Underside door of a small drone: it closes the battery bay, carries the camera and opens by hand to 90 degrees. 100,000 a year.

Datum: middle of the hinge axis, x to the craft's left, y rearward, z up.
- Shell eyes with 1.9 mm holes at x = ±2.8 to ±6, for 1.7 x 7 mm screws as pivots.
- Bay rim at z = -2.1 near the latch; from y = 42.7 forward it stands back to z = -1.85, so that the door seats at the latch end only. Opening 21.4 mm wide, y = 3.5 to 55. Belly ahead of it at z = 2.7.
- The latch tongue's face is at y = 55; its hook reaches forward to y = 53.9, top at z = -3.2.
- Camera case, 20 x 30 mm, centred at y = 19.5, roof at z = -5.1. Its ears have 1.6 mm holes at (7, 1.2) and (-7, 37.8), tops at z = -9.2, for 1.4 x 5 mm screws.

The battery weighs 10.5 g, the camera about 5 g. Both get warm and need air.

The hook leaves room for a 1 mm plate under the rim, ending 0.3 mm short of the tongue, so the hook holds 0.8 mm of it. The plate is 23.2 mm wide.

Two side rails stiffen the plate, shallow at the latch and 4.6 mm deep toward the hinge.

Knuckles at x = ±6 to ±10 stand outside the shell's eyes. The screws bite in the knuckles and turn in the eyes, which saves a hinge pin. The front edge runs 2.7 mm past the axis, the same as the belly's height above it, so it meets the belly at 90 degrees and stops the door.

Two tapered lugs enter the bay near the latch with 0.1 mm of play each and centre the door. Two bosses take the camera's screws, and two 2 mm rests steady its roof. Seven slots, 17 x 3 mm, let air through. ABS suits the screws and moulds to this shape, with slides only for the hinge.

CAD program (FreeCAD, mm):

```python
"""Battery door. Hinged at the front, with two rails, two lugs that centre it in the bay, and bosses and rests for the camera; its heel meets the belly when it is open.
Here x runs to the craft's right, y forward and z up; the hinge axis lies at y = 29.5, z = -13.2."""

import math
import FreeCAD as App
import Part
from FreeCAD import Vector

WALL = 0.9
DRAFT = 1
DECK_BOTTOM = -10.5
PILOT = 1.35
FINE_PILOT = 1.1
FINE_BOSS_D = 3
BAY_W = 21.4
BAY_Y = (-25.5, 26)
BAY_RIM = -15.3
HINGE_Y = BAY_Y[1] + 3.5
HINGE_Z = -13.2
HINGE_R = 1.8
KNUCKLE = (6, 10)
DOOR_T = 1
DOOR_Z = BAY_RIM - DOOR_T
DOOR_VENT, DOOR_VENT_STEP, DOOR_VENT_ROWS = (17, 3), 4.4, ((-17.2, 3), (8.6, 4))  # middle and number of the slots behind and above the camera
RAIL_T, RAIL_DEPTH, RAIL_KNEE = 1.15, (0.5, 4.6), 13.6  # the rails deepen toward the hinge
DOOR_LUG_Y, DOOR_LUG_H, DOOR_LUG_PLAY = (-23, -18), 2, 0.1  # two tapered lugs enter the bay and keep the door from swaying
LATCH_Y = BAY_Y[0]
LATCH_GAP = 0.3
CAMERA_SIZE = (20, 30, 11)
CAMERA_EARS = ((-7, 18.3), (7, -18.3))
CAMERA_Y, CAMERA_GAP, CAMERA_RESTS = 10, 2, ((5, 11.5), (-5, -11.5))  # it leaves 20 for a finger before the latch, and stands off the door's vents on two bosses and two rests
CAMERA_Z = DOOR_Z - CAMERA_GAP - CAMERA_SIZE[2] / 2  # the case's seam and the lens's axis
EAR_T = 1.4


def post(d, root, tip, x=0, y=0, draft=DRAFT):
    """A round boss or core pin, d across at its tip and wider by the draft toward its root."""
    height = abs(tip - root)
    return Part.makeCone(d / 2 + height * math.tan(math.radians(draft)), d / 2, height, Vector(x, y, root), Vector(0, 0, tip - root))


def outline(xs, ys, z, corner=0):
    """A rectangle that spans xs and ys at height z, with round corners if corner is given."""
    (x0, x1), (y0, y1) = xs, ys
    if not corner:
        return Part.makePolygon([Vector(x1, y1, z), Vector(x0, y1, z), Vector(x0, y0, z), Vector(x1, y0, z), Vector(x1, y1, z)])
    centres = ((x1 - corner, y1 - corner), (x0 + corner, y1 - corner), (x0 + corner, y0 + corner), (x1 - corner, y0 + corner))
    arcs = []
    for i, (x, y) in enumerate(centres):
        angles = [math.radians(90 * i + a) for a in (0, 45, 90)]
        arcs.append([Vector(x + corner * math.cos(a), y + corner * math.sin(a), z) for a in angles])
    edges = []
    for i in range(4):
        edges.append(Part.Arc(*arcs[i]).toShape())
        edges.append(Part.LineSegment(arcs[i][2], arcs[(i + 1) % 4][0]).toShape())
    return Part.Wire(edges)


def block(xs, ys, root, tip, corner=0, draft=DRAFT):
    """A rib, box or pocket that spans xs and ys at its tip and is wider by the draft toward its root."""
    grow = abs(tip - root) * math.tan(math.radians(draft))
    wide = outline((xs[0] - grow, xs[1] + grow), (ys[0] - grow, ys[1] + grow), root, corner + grow if corner else 0)
    return Part.makeLoft([wide, outline(xs, ys, tip, corner)], True, True)


def slot(length, width, y, z, height):
    """An upright slot along x, with its middle at x = 0."""
    r, c = width / 2, (length - width) / 2
    wire = Part.Wire([
        Part.LineSegment(Vector(-c, y - r, z), Vector(c, y - r, z)).toShape(),
        Part.Arc(Vector(c, y - r, z), Vector(c + r, y, z), Vector(c, y + r, z)).toShape(),
        Part.LineSegment(Vector(c, y + r, z), Vector(-c, y + r, z)).toShape(),
        Part.Arc(Vector(-c, y + r, z), Vector(-c - r, y, z), Vector(-c, y - r, z)).toShape(),
    ])
    return Part.Face(wire).extrude(Vector(0, 0, height))


def hinge_lugs(span, root):
    """A pair of lugs of the door's hinge, without their holes."""
    x, foot = span[0], HINGE_R + 0.1
    back, front = Vector(x, HINGE_Y - HINGE_R, HINGE_Z), Vector(x, HINGE_Y + HINGE_R, HINGE_Z)
    back_foot, front_foot = Vector(x, HINGE_Y - foot, root), Vector(x, HINGE_Y + foot, root)
    profile = Part.Wire([
        Part.LineSegment(back_foot, back).toShape(),
        Part.Arc(back, Vector(x, HINGE_Y, HINGE_Z + HINGE_R), front).toShape(),
        Part.LineSegment(front, front_foot).toShape(),
        Part.LineSegment(front_foot, back_foot).toShape(),
    ])
    lug = Part.Face(profile).extrude(Vector(span[1] - span[0], 0, 0))
    lug = lug.common(block((span[0] + 0.15, span[1] - 0.15), (HINGE_Y - 3, HINGE_Y + 3), root, HINGE_Z + HINGE_R + 0.2))
    return [lug, lug.mirror(Vector(0, 0, 0), Vector(1, 0, 0))]


def hinge_bore(d, span=(-KNUCKLE[1], KNUCKLE[1])):
    return Part.makeCylinder(d / 2, span[1] - span[0], Vector(span[0], HINGE_Y, HINGE_Z), Vector(1, 0, 0))


def door_lug():
    half = (DOOR_LUG_Y[1] - DOOR_LUG_Y[0]) / 2
    top = BAY_RIM + DOOR_LUG_H
    lug = block((-1.3, -0.04), (-half, half), BAY_RIM, top)
    outer = [e for e in lug.Edges if e.CenterOfMass.z > top - 0.01 and e.CenterOfMass.x > -0.1]
    return lug.makeChamfer(0.7, outer)


half, heel, end = BAY_W / 2 + WALL, HINGE_Y + DECK_BOTTOM - HINGE_Z, LATCH_Y + LATCH_GAP

side = [(end, 0), (end, RAIL_DEPTH[0]), (RAIL_KNEE, RAIL_DEPTH[1]), (HINGE_Y - 1, RAIL_DEPTH[1]), (heel, WALL), (heel, 0), (end, 0)]
profile = Part.Face(Part.makePolygon([Vector(-half, y, DOOR_Z - depth) for y, depth in side]))
rail_sides = profile.extrude(Vector(2 * half, 0, 0))
rail = block((-RAIL_T / 2, RAIL_T / 2), (end + 2, heel - 1.2), DOOR_Z, DOOR_Z - RAIL_DEPTH[1], 0.3)
parts = [rail_sides.common(rail.translated(Vector(x, 0, 0))) for x in (-(BAY_W + 0.3) / 2, (BAY_W + 0.3) / 2)]

plate = Part.Face(outline((-half, half), (end, heel), DOOR_Z, 1)).extrude(Vector(0, 0, DOOR_T))
vents = []
for y, count in DOOR_VENT_ROWS:
    for i in range(count):
        vents.append(slot(*DOOR_VENT, y + (i - (count - 1) / 2) * DOOR_VENT_STEP, DOOR_Z - 0.1, DOOR_T + 0.2))
plate = plate.cut(vents)

lug_y = sum(DOOR_LUG_Y) / 2
lug = door_lug().translated(Vector(BAY_W / 2 - DOOR_LUG_PLAY, lug_y, 0))
parts += [lug, lug.rotated(Vector(0, lug_y, 0), Vector(0, 0, 1), 180)]
parts.append(block((0.7 - half, half - 0.7), (HINGE_Y - 4, heel), DOOR_Z, DOOR_Z - WALL, 1, draft=0))
parts += hinge_lugs(KNUCKLE, BAY_RIM - 0.2)
holes = [hinge_bore(PILOT)]
for x, y in CAMERA_RESTS:
    parts.append(post(2, DOOR_Z, DOOR_Z - CAMERA_GAP, x, CAMERA_Y + y))
for x, y in CAMERA_EARS:
    parts.append(post(FINE_BOSS_D, DOOR_Z, CAMERA_Z + EAR_T, x, CAMERA_Y + y))
    holes.append(post(FINE_PILOT - 0.05, CAMERA_Z + EAR_T, DOOR_Z - 1, x, CAMERA_Y + y, draft=0.6))

door = plate.multiFuse(parts).removeSplitter()
result = door.cut(holes).removeSplitter()
Part.show(result)
```
